Metal trays in a server are stacked, and each has to touch the metal above it, 27.8 mm over its own underside, every time it slides in or out. This piece makes that contact. It is held under a steel flange whose underside is 27.1 mm and top 27.5 mm up, with 16 windows, 3.3 mm wide and 6.6 mm apart, from 12 to 18.9 mm behind the tray's front face. In front of the windows the flange gives about 2 mm of depth for fixing, over a plastic frame 27 mm up; from 15.5 mm back that frame drops to 26.2 mm. The contact must not take a permanent set or snag in either direction. Production is 200,000 a year.

The gap under the flange is 0.1 mm, and that suits a spring: stainless 301 strip, 0.1 mm thick, cut and formed in a progressive die with the fingers along the grain.

One spine, 103 x 1.6 mm, joins 16 fingers, so it is welded on as a single piece. Each finger is 2.5 mm wide, with 0.4 mm free on each side in its window. It steps up, rises at 10 degrees to about 28.2 mm and falls at 40 degrees to its tip. Both slopes cam it down, whichever way the tray slides, and the tip dips into the room over the lowered frame.

The metal above presses it down 0.4 mm. Over 4.9 mm of length the stress is 3 x 193,000 x 0.1 x 0.4 / (2 x 4.9²) = 480 MPa, well within hard 301, for about 0.4 N a finger.

The part in FreeCAD (millimetres):

```python
"""Finger strip. A comb of leaf springs, drawn free: they press on the bay's roof or on the tray above."""

import math
import FreeCAD as App
import Part
from FreeCAD import Vector

HEIGHT = 27
FINGERS, FINGER_PITCH, FINGER_W, FINGER_T, FINGER_R = 16, 6.6, 2.5, 0.1, 0.5
SPINE_Y = (10.4, 12)
SPINE_W = 103
FINGER_RUNS = [(2, 0), (0.55, 45), (4.2, 10), (1.4, -40)]  # length and slope, from the spine to the tip

middle = [(SPINE_Y[0], HEIGHT + FINGER_T / 2)]
for length, slope in FINGER_RUNS:
    y, z = middle[-1]
    angle = math.radians(slope)
    middle.append((y + length * math.cos(angle), z + length * math.sin(angle)))

# Upper and lower side of the leaf, with sharp bends
slopes = [math.radians(slope) for _, slope in FINGER_RUNS]
upper, lower = [], []
for (y, z), before, after in zip(middle, slopes[:1] + slopes, slopes + slopes[-1:]):
    normal = (before + after) / 2
    reach = FINGER_T / 2 / math.cos((after - before) / 2)
    dy, dz = -reach * math.sin(normal), reach * math.cos(normal)
    upper.append(Vector(-FINGER_W / 2, y + dy, z + dz))
    lower.append(Vector(-FINGER_W / 2, y - dy, z - dz))

profile = Part.makePolygon(upper + lower[::-1] + upper[:1])
finger = Part.Face(profile).extrude(Vector(FINGER_W, 0, 0))

# FINGER_R is the radius on the inside of each bend
for i in range(1, len(FINGER_RUNS)):
    inside, outside = (upper[i], lower[i]) if slopes[i] > slopes[i - 1] else (lower[i], upper[i])
    for corner, radius in ((inside, FINGER_R), (outside, FINGER_R + FINGER_T)):
        center = corner + Vector(FINGER_W / 2, 0, 0)
        bend = min(finger.Edges, key=lambda edge: edge.CenterOfMass.distanceToPoint(center))
        finger = finger.makeFillet(radius, [bend])

fingers = [
    finger.translated(Vector((i - (FINGERS - 1) / 2) * FINGER_PITCH, 0, 0))
    for i in range(FINGERS)
]

spine = Part.makeBox(
    SPINE_W, SPINE_Y[1] - SPINE_Y[0], FINGER_T, Vector(-SPINE_W / 2, SPINE_Y[0], HEIGHT)
)
strip = spine.multiFuse(fingers).removeSplitter()

result = strip
Part.show(result)
```
